One finger must release the drawer of a floor robot; pushed home, the drawer clicks in by itself. Design the sliding latch.

Origin: the rear edge of a slot in the shell, at the shell's inner face; h down, d forward. The slot is 11 mm wide and runs to d 8.9. Behind it the shell's rim hangs down to h 0.7. The latch rides in the drawer, whose top is at h 1. A guide there, 18.6 x 2.2 mm, starts at d −0.15; its rear wall reaches down to h 13.8, its front to h 8.75. Ahead of it the drawer's top is open for the catch, 10.8 mm wide and to d 8.9. Two ribs, from 15.6 mm off the middle out to the side walls at 18.9 mm, guide it from h 32 to 48.5, with faces at d 2.4.

A spring 5 mm across pushes up with 2 N from a seat at h 48.5; a 3.6 mm post inside it ends at h 41 and should stop the latch after 3 mm. The drawer's back is round, with a radius of 164.2 mm at h 27, where its middle is at d −9.2. It has a window 32.6 mm wide down to h 35.

Seals and a tilted drawer pull with up to 16 N. 50,000 a year.

Sixteen newtons and a 3 mm stroke are easy; the risk is that the latch cocks when a finger presses off centre. So it is long. A stem 18 mm wide runs in the upper guide, and two runners slide on the ribs far below, where the side walls keep them from swinging sideways.

The catch is 10 mm wide and enters the slot by 1.7 mm. The pull bears on 17 mm², about 1 MPa. From there a 20 degree ramp falls forward over 7.7 mm and ends 1.1 mm below the shell's face and 0.4 mm below its rim, so it slips under and pushes the latch down by itself.

The finger ledge stands out to d −8, 1.2 mm inside the drawer's back at the middle. The back is round and the ledge straight: at d −9 its corners would stand more than 0.5 mm proud, and at d −8 they lie 0.4 mm inside. A short nub centres the spring's upper end, and meets the post after 3 mm.

ABS is strong enough, and the 2 mm plate with its ribs is moulded in one shot between two plain halves.

The part in OpenSCAD (millimetres):

```openscad
// Latch. z points out of the drawer's back, y down to the floor: h is y - 24, and d is 1 - z. Its stem runs in the guide at the drawer's top, and its two runners on the ribs below.

$fn = 96;

SIDES = [-1, 1];
ROOT_R = 0.5;
DRAFT = 1.0;
DECK = 22;
TANK_TOP_Z = 25;
LATCH_FOOT_Z = 69;
STEM_HALF = 9;
CATCH_HALF = 5;
CATCH_L = 8.5;
CATCH_Z = DECK + 0.3;
RAMP_ANGLE = 20;
LATCH_NUB = 62;

tip = 1 - CATCH_L;
shoulder = TANK_TOP_Z + 0.5;
eps = 0.05;

function taper(z0, z1, draft) = abs(z1 - z0) * tan(draft);

// A rectangle drawn at z = 0 and extruded to height h, where the draft has made it narrower.
module block(x0, x1, y0, y1, h, draft = DRAFT) {
    w = x1 - x0;
    d = y1 - y0;
    t = 2 * taper(0, h, draft);
    translate([(x0 + x1) / 2, (y0 + y1) / 2, 0])
        linear_extrude(height = h, scale = [(w - t) / w, (d - t) / d])
            square([w, d], center = true);
}

// A profile of (y, z) extruded along x.
module along_x(x0, x1) {
    translate([x0, 0, 0])
        rotate([90, 0, 90])
            linear_extrude(height = x1 - x0)
                children();
}

// The fillet between the plate's face at z = 1 and a drafted wall that stands at y when z = 0 and faces way.
module root(y, way, half_length) {
    c = ROOT_R * (1 - sin(DRAFT)) / cos(DRAFT);
    steps = 24;
    arc = [for (i = [0 : steps])
        let (a = 270 - (90 - DRAFT) * i / steps)
        [c + ROOT_R * cos(a), ROOT_R + ROOT_R * sin(a)]];
    along_x(-half_length, half_length)
        translate([y - way * taper(0, 1, DRAFT), 1])
            scale([way, 1])
                polygon(concat(arc, [[-eps, ROOT_R * (1 - sin(DRAFT))], [-eps, -eps], [c, -eps]]));
}

module plate() {
    half = [
        [STEM_HALF, shoulder], [STEM_HALF, 38], [18.4, 38], [18.4, LATCH_FOOT_Z],
        [15.4, LATCH_FOOT_Z], [15.4, 57], [1.7, 57], [1.7, LATCH_NUB]
    ];
    translate([0, 0, -1])
        linear_extrude(height = 2)
            polygon(concat(half, [for (i = [len(half) - 1 : -1 : 0]) [-half[i][0], half[i][1]]]));
}

// the catch: its ramp runs on past the shell's rim
module catch() {
    intersection() {
        along_x(-CATCH_HALF - 1, CATCH_HALF + 1)
            polygon([
                [CATCH_Z + 0.02, 1],
                [CATCH_Z, 0.2],
                [CATCH_Z + taper(0.2, tip, RAMP_ANGLE), tip],
                [shoulder + 0.3, tip],
                [shoulder + 0.45, 1]
            ]);
        translate([0, 0, 1])
            mirror([0, 0, 1])
                block(-CATCH_HALF, CATCH_HALF, CATCH_Z - 10, CATCH_Z + 10, 2 - tip, draft = 0.5);
    }
}

union() {
    plate();
    catch();
    block(-17.4, 17.4, 49.7, 51.9, 6);
    block(-16.2, 16.2, 49.6, 52, 9);  // the finger ledge, whose corners stay inside the round back
    block(-17.4, 17.4, 38.3, 40.3, 6);
    block(-17.4, 17.4, 54.7, 56.7, 6);
    for (s = SIDES)
        translate([s * 17.4, 0, 0])
            block(-1, 1, 38, LATCH_FOOT_Z, 6.2);

    // fillets at the feet of the ribs and of the finger ledge
    root(40.3, 1, 17);
    root(54.7, -1, 17);
    ledge_half = 16.2 - taper(0, 1 + ROOT_R, DRAFT);
    root(49.6, -1, ledge_half);
    root(52, 1, ledge_half);
}
```
